Over the 213 mm pumping port in a vacuum coater's baseplate lies a removable steel disc, 260 mm across and 1.5 mm thick, that catches falling metal, and three of these parts hold it up without choking the flow of gas to the pump. They stand on the baseplate 118 mm from the port's axis, each over an M6 thread 12 mm deep, under 6.6 mm holes in the disc, which weighs about 6 N. Copper arms, one of them live, reach over the port 80 mm above the baseplate, and the parts meet glow discharge and a vacuum of 1e-6 mbar; the yearly need is 90.

The length comes from the gas flow. Gas enters the port through the ring-shaped gap above its edge, and that gap equals the port's area at a height of 213/4 = 53.3 mm. At 55 mm it offers π × 213 × 55 = 36,800 mm², against 35,600 mm² for the port itself.

The disc's top then lies at 56.5 mm, 23.5 mm below the copper arms. A vented M6 x 65 screw reaches 8.5 mm into the baseplate.

Each spacer is sawn from 304L tube, 12 mm outside and 7 mm inside, then tumbled and passivated. The bore clears the M6 screw. Baseplate and disc close its ends, and the screw's own vent opens only under its tip, so in a plain tube π/4 × (7² - 6²) × 55 = 560 mm³ of air stays round each screw and seeps slowly into the vacuum. A 2 mm hole through one wall at mid-length, drilled before tumbling, lets it out. The outside stays 5.5 mm back from the port's edge, so the whole end stands on the plate. Bare stainless steel suits the vacuum and the discharge, where paint or zinc would give off gas.

With 2 N on each, strength decides nothing, and tube saves drilling the bore.

The model, in FreeCAD:

```python
"""Guard spacer."""

import FreeCAD as App
import Part
from FreeCAD import Vector

GUARD_H = 55
GUARD_TUBE = (12, 7)
VENT = 2


def plain_ring(outer, inner, length):
    """A bush, spacer, washer or length of tube that stands on z = 0."""
    return Part.makeCylinder(outer / 2, length).cut(Part.makeCylinder(inner / 2, length))


result = plain_ring(*GUARD_TUBE, GUARD_H)
# A hole through one wall lets the air out from round the screw
result = result.cut(Part.makeCylinder(VENT / 2, GUARD_TUBE[0], Vector(0, 0, GUARD_H / 2), Vector(0, 1, 0)))
Part.show(result)
```
